A robot's front bumper stands on two round steel arms, and this foot joins one arm to the frame's front crossbar, a 30 x 30 x 3 mm square tube with 4 mm corner radii. With the centre of its place on the crossbar's front face as datum, the 18 mm arm is welded on in front, 6 mm below centre, and two M8 x 12 screws come forward from inside the tube, 21 mm to either side at centre height, through the 3 mm wall. When a person of 800 N steps on the bumper's tip, the nearer foot takes 1.9 kN downward and about 100 N m at the crossbar's face; it lives outdoors, 200 are needed a year, and the bumper must come off for repair.

Nothing here asks for more than a block, so I saw it from 30 x 10 mm flat bar of S235, which welds to the arm and matches the crossbar's height.

It is 66 mm long. The screws at ±21 mm then have 12 mm of steel beyond their centres, and 8 mm remain between each hole and the arm for the weld.

The M8 threads are tapped right through. A 12 mm screw loses 3 mm in the tube's wall, so 9 mm engage and the tip stays inside the 10 mm foot.

The tube's flat face reaches 11 mm below the screws. So 100 N m pulls each screw with about 4.5 kN and bends the foot beside the arm to about 110 MPa, under half its yield.

The arm's lower edge comes level with the foot's, so the weld is narrow there. That is the spot to inspect.

The part in OpenSCAD (millimetres):

```openscad
// Bumper foot. The origin is the block's middle, 5 mm in front of the crossbar's face; x points back to the crossbar, z up.

$fn = 96;

SIDES = [-1, 1];
BUMPER_FOOT = [10, 66, 30];
BUMPER_SCREW = 21;
SCREW_HOLE = 8;
eps = 0.01;

difference() {
    cube(BUMPER_FOOT, center = true);
    for (side = SIDES)
        translate([0, side * BUMPER_SCREW, 0])
            rotate([0, 90, 0])
                cylinder(d = SCREW_HOLE, h = BUMPER_FOOT[0] + 2 * eps, center = true);
}
```
